A robot's floor wiper has a curved rubber blade in front, and something must clamp it evenly along its length. The blade is 3 mm thick and 35 mm high, standing on the floor, z = 0. Its free face is an arc of 820 mm radius, hollow toward the robot's front, and its ends lie 380 mm to each side of the middle.

Behind the blade stands a steel rib from z = 15 to 35, with five M5 threads at z = 25. They are spaced 11.96 degrees apart about the arc's centre, the middle one on the centreline. A flat plate closes the top at z = 35. The lowest 15 mm of rubber must stay free to bend.

The whole wiper weighs about 9 kg and drags with no more than its own weight, 90 N. It runs in dirty water, and the blade is changed as it wears. Quantity: 200 a year.

Only a strip that follows the arc presses the rubber everywhere, so I make one as tall as the rib, from z = 15 to 35. It backs the blade over the full clamped height and leaves the lowest 15 mm free.

It is 2 mm stainless 304, laser-cut flat with its holes and then rolled so that its outer face has the blade's 820 mm radius. The strip is about 786 mm long. The screws are some 171 mm apart, and the strip spreads their grip between them. The drag of 90 N over that length is only 0.11 N a millimetre.

The five holes are 5.5 mm, which gives M5 screws a little room for the scatter of rolling. The strip is separate from the rib, so a worn blade comes out once five screws are undone.

CAD program (FreeCAD, mm):

```python
"""Front band."""

import math
import FreeCAD as App
import Part
from FreeCAD import Vector

BLADE_T = 3
STRIP_T = 2
ARM_Z = 40
TOP_T = 5
RIB_Z = (15, ARM_Z - TOP_T)
RIB_SCREW_Z = 25
RIB_SCREWS = 5
SQUEEGEE_X = 380
FRONT_ARC = (75, 823, -1)
CLEAR = {3: 3.4, 4: 4.5, 5: 5.5, 6: 6.6, 8: 9, 10: 11}  # clearance holes
Z = Vector(0, 0, 1)


def polar(r, degrees):
    return r * math.cos(math.radians(degrees)), r * math.sin(math.radians(degrees))


def seat_holes(part, d, places, reach=10):
    """Drills the part along the z of each place."""
    drill = Part.makeCylinder(d / 2, 2 * reach, Vector(0, 0, -reach))
    return part.cut([drill.transformed(place.toMatrix()) for place in places])


def arc_half(arc):
    return math.degrees(math.asin(SQUEEGEE_X / arc[1]))


def arc_seats(arc, count=RIB_SCREWS, z=RIB_SCREW_Z, spread=0.87):
    """Places along a blade's seat, with z toward the blade."""
    y, r, side = arc
    ways = [Vector(*polar(1, 90 + arc_half(arc) * spread * (2 * k / (count - 1) - 1)), 0) for k in range(count)]
    return [App.Placement(Vector(0, y, z) + way * r, App.Rotation(Z, way * side)) for way in ways]


arc = FRONT_ARC
out = BLADE_T
t = STRIP_T
low = RIB_Z[0]
d = CLEAR[5]

y, r, side = arc
middle = r + side * (out + t / 2)
half = arc_half(arc)
height = RIB_Z[1] - low
centre = Vector(0, y, low)

curved = Part.makeCylinder(middle + t / 2, height, centre, Z, 2 * half)
curved.rotate(centre, Z, 90 - half)
curved = curved.cut(Part.makeCylinder(middle - t / 2, height, centre, Z))
curved = seat_holes(curved, d, arc_seats(arc))

result = curved.removeSplitter()
Part.show(result)
```
